We need 300,000 of these a year: the piece that takes 100 A from an M6 cable lug to a pair of moving blades.

Measure outward from the shaft axis, on the piece's centreline. An insulating wall holds it between 27 and 39 mm, clamped across a 3 mm thickness; it must not slide when the lug is pulled. A 6 mm insulating sleeve over an earthed stud passes at 32.5 mm, centred 12 mm to the side from which the blades arrive.

The blades' contact spots run at radius 20.5 mm. Apart, they stand 2.5 mm from each other and must be spread to 3 mm; each then presses with 21 N. When open, the blades' edges lie 6 mm from the axis, and at least 9 mm of air must remain. The terminal end may reach 65 mm.

One flat copper bar, 15 × 3 mm, serves as terminal, conductor and knife, with no joint to heat up. It is blanked from ETP strip and tinned. The full section carries 100/45 = 2.2 A/mm².

Between 30 and 36 mm it narrows to 12 mm. The shoulders lock it lengthwise in the wall, and the neck leaves 3 mm to the stud's sleeve. The shoulder's corner at 30 mm comes nearer: √(4.5² + 2.5²) − 3 = 2.1 mm. Density in the neck is 2.8 A/mm².

The knife starts at 17 mm, which gives an 11 mm gap to the open blades. The corner that they meet first is cut off, 4 × 5 mm, and bevelled at 10° by 0.6 mm on each face. Its edge is then 1.8 mm thick, so it enters between spots 2.5 mm apart and spreads them gradually.

The 6.6 mm lug hole lies at 51 mm, clear of the wall, and the bar ends at 58.5 mm.

The part in OpenSCAD (millimetres):

```openscad
// Fixed contact. Lies flat. The corner that the blades meet first is bevelled on both faces.

$fn = 96;

HEIGHT = 117;
BAR_W = 15;
BAR_T = 3;
BAR_HOLE = 6.6;
KNIFE_Z = 17;
BEVEL = 10;
BEVEL_DEPTH = 0.6;
CORNER_W = 4;  // the bevelled edge; the blades leave its outer end last, so that the arc starts at their tips
CORNER_H = 5;
NECK_W = 12;
NECK_FROM = 30;
NECK_TO = 36;
eps = 0.01;

// The flat of a fixed contact: x across it, y outward from the shaft.
module contact_outline() {
    edge = BAR_W / 2;
    neck = NECK_W / 2;
    r = BAR_T / 2;  // rounds the outer corners
    side = [
        [edge, NECK_FROM], [neck, NECK_FROM + 1], [neck, NECK_TO - 1], [edge, NECK_TO],
        for (a = [0 : 360 / $fn : 90]) [edge - r + r * cos(a), HEIGHT / 2 - r + r * sin(a)]
    ];
    polygon([
        [edge, KNIFE_Z],
        each side,
        for (i = [len(side) - 1 : -1 : 0]) [-side[i][0], side[i][1]],
        [-edge, KNIFE_Z + CORNER_H],
        [CORNER_W - edge, KNIFE_Z]
    ]);
}

module contact_blank() {
    linear_extrude(height = BAR_T, center = true)
        difference() {
            contact_outline();
            translate([0, (HEIGHT - BAR_W) / 2])
                circle(d = BAR_HOLE);
        }
}

// The wedges that bevel the corner, along its edge.
module corner_bevel() {
    run = BEVEL_DEPTH / tan(BEVEL);
    rise = eps * tan(BEVEL);
    translate([-BAR_W / 2, KNIFE_Z + CORNER_H, 0])
        rotate([90, 0, atan2(CORNER_W, CORNER_H)])
            linear_extrude(height = 2 * BAR_W, center = true)
                for (m = [0, 1])
                    mirror([0, m])
                        polygon([
                            [-eps, BAR_T / 2 - BEVEL_DEPTH - rise],
                            [run + eps, BAR_T / 2 + rise],
                            [-eps, BAR_T / 2 + rise]
                        ]);
}

difference() {
    contact_blank();
    corner_bevel();
}
```
